- Keeps a toothed belt from running off the side of its pulley; one is needed at each end.
- Pulley: 87.6 mm across the teeth. Beyond the end of the teeth is an 80 mm shoulder, 2.5 mm long, whose edge is rolled outward over this part to hold it.
- The belt's back stands about 2 mm above the teeth. The belt runs at 14 m/s, drifts sideways lightly, and must not catch on an edge as it enters.
- It must allow a little play on the shoulder before rolling.
- Oil mist under a closed guard.
- 3,000 a year.

Side forces are light and the part is held by a rolled lip, so sheet is enough: 1.5 mm DC01, soft enough to flare. It leaves 1 mm of the finished shoulder's length for the rolled lip. A disc is laser cut, then one press tool flares the rim and pierces the seat, which keeps the two concentric.

The bore is 80.4 mm and drops over the shoulder with 0.4 mm play. The part is flat out to about 87 mm, practically to the tooth tips, so it lies squarely against the ends of the teeth. From there the rim curves and leans outward by 1.5 mm up to 102 mm, and a drifting belt meets a slope instead of an edge. The rim stands 7.2 mm above the teeth, well over the belt's back.

The model, in CadQuery:

```python
"""Pulley flange."""

import cadquery as cq

SHOULDER_D = 80
RIM_D, RIM_T, RIM_FLAT_D, RIM_FLARE, RIM_BORE = 102, 1.5, 89, 1.5, SHOULDER_D + 0.4


def half_section(points, fillets=()):
    """Half a round piece as (radius, z) corners; fillets are (corner's number, radius)."""
    section = cq.Sketch().polygon([*points, points[0]])
    for k, radius in fillets:
        corner = cq.selectors.NearestToPointSelector((*points[k], 0))
        section = section.reset().vertices(corner).fillet(radius)
    return section.reset()


inside = [(RIM_BORE / 2, 0), (RIM_FLAT_D / 2, 0), (RIM_D / 2, RIM_FLARE)]
outside = [(r, z + RIM_T) for r, z in inside[::-1]]
flange = (
    cq.Workplane("XZ")
    .placeSketch(half_section([*inside, *outside], [(1, 5 * RIM_T), (4, 4 * RIM_T)]))
    .revolve(360, (0, 0, 0), (0, 1, 0))
)

result = flange
```
